This part hangs under the head of a child's walking robot and carries the two pivots of the linkage that raises the saddle.

- Datum: lower pivot; x forward, y up. Upper pivot at (0, 47).
- Pivots turn on ground sleeves of 10 mm. The linkage's side plates stand 21 mm apart, one on each side of this part.
- The head holds it on two more 10 mm sleeves at (13, 229) and (34, 215), with spacers that suit its thickness.
- An actuator stands ahead of it: nothing beyond x = 50.
- It hangs between the child's legs, so it should be narrow there.
- Worst load, from a 50 kg child at the saddle's rear: 1.45 kN down at the lower pivot, 120 N forward there, and a couple of 47 N m between the pivots.
- Sixty are needed each year.

All four holes lie in one plane, so a flat plate does the job. I mill it from 20 mm aluminium, which leaves 0.5 mm on each side between the linkage's plates, and ream the four holes to 10 mm in the same clamping so that the pivots stay parallel.

Between the legs the post is 30 mm wide. The highest moment in that narrow part comes just below the head: 47 N m plus 120 N x 0.18 m, together 69 N m. On 20 x 30² / 6 = 3,000 mm³, less 50 mm³ for the rounded edges, that is 23 MPa, and the pull adds 2 MPa.

Above that the post widens forward to x = 45, to put metal round the two head sleeves and still clear the actuator. All corners of the outline are rounded, since children's legs pass close by. The long edges round both flat faces are the ones that a leg brushes against, and sharp ones could cut the skin, so they have a radius of 2 mm. A rounding cutter runs round one face in the first clamping, and round the other once the plate is turned over. Round each head sleeve a flat 18 mm across stays for the spacers.

CAD program (FreeCAD, mm):

```python
"""Saddle post."""

import math

import FreeCAD as App
import Part
from FreeCAD import Vector

SADDLE_X = 40
SADDLE_LOW = 427
SADDLE_HIGH = 474
SADDLE_T, SADDLE_POST_W, SADDLE_BOLTS = 20, 30, [(53, 656), (74, 642)]
SLEEVE_D = 10


def rounded(corners):
    """A face through corners (x, y, radius)."""
    points = [Vector(x, y, 0) for x, y, r in corners]
    arcs = []
    for i, (x, y, r) in enumerate(corners):
        p = points[i]
        back = (points[i - 1] - p).normalize()
        ahead = (points[(i + 1) % len(points)] - p).normalize()
        half = back.getAngle(ahead) / 2
        reach = r / math.tan(half)
        middle = p + (back + ahead).normalize() * (r / math.sin(half) - r)
        arcs.append(Part.Arc(p + back * reach, middle, p + ahead * reach).toShape())
    edges = []
    for i, arc in enumerate(arcs):
        following = arcs[(i + 1) % len(arcs)]
        edges.append(arc)
        edges.append(Part.LineSegment(arc.Vertexes[-1].Point, following.Vertexes[0].Point).toShape())
    return Part.Face(Part.Wire(edges))


SADDLE_SPAN = SADDLE_HIGH - SADDLE_LOW
SADDLE_POST_BOLTS = [(x - SADDLE_X, z - SADDLE_LOW) for x, z in SADDLE_BOLTS]
PIVOT_HOLES = [(0, y) for y in (0, SADDLE_SPAN)]
SADDLE_POST_HOLES = PIVOT_HOLES + SADDLE_POST_BOLTS


def make_saddle_post():
    w = SADDLE_POST_W / 2
    profile = rounded([(-w, -w - 3, 14), (w, -w - 3, 14), (w, 180, 20), (45, 207, 10), (45, 226, 10), (20, 241, 10), (-3, 241, 8), (-w, 205, 30)])
    post = profile.extrude(Vector(0, 0, SADDLE_T))
    rims = [e for e in post.Edges if e.BoundBox.ZLength < 0.1]
    post = post.makeFillet(2, rims)  # a child's legs brush against these
    holes = [Part.makeCylinder(SLEEVE_D / 2, SADDLE_T, Vector(x, y, 0)) for x, y in SADDLE_POST_HOLES]
    return post.cut(holes)


result = make_saddle_post()
Part.show(result)
```
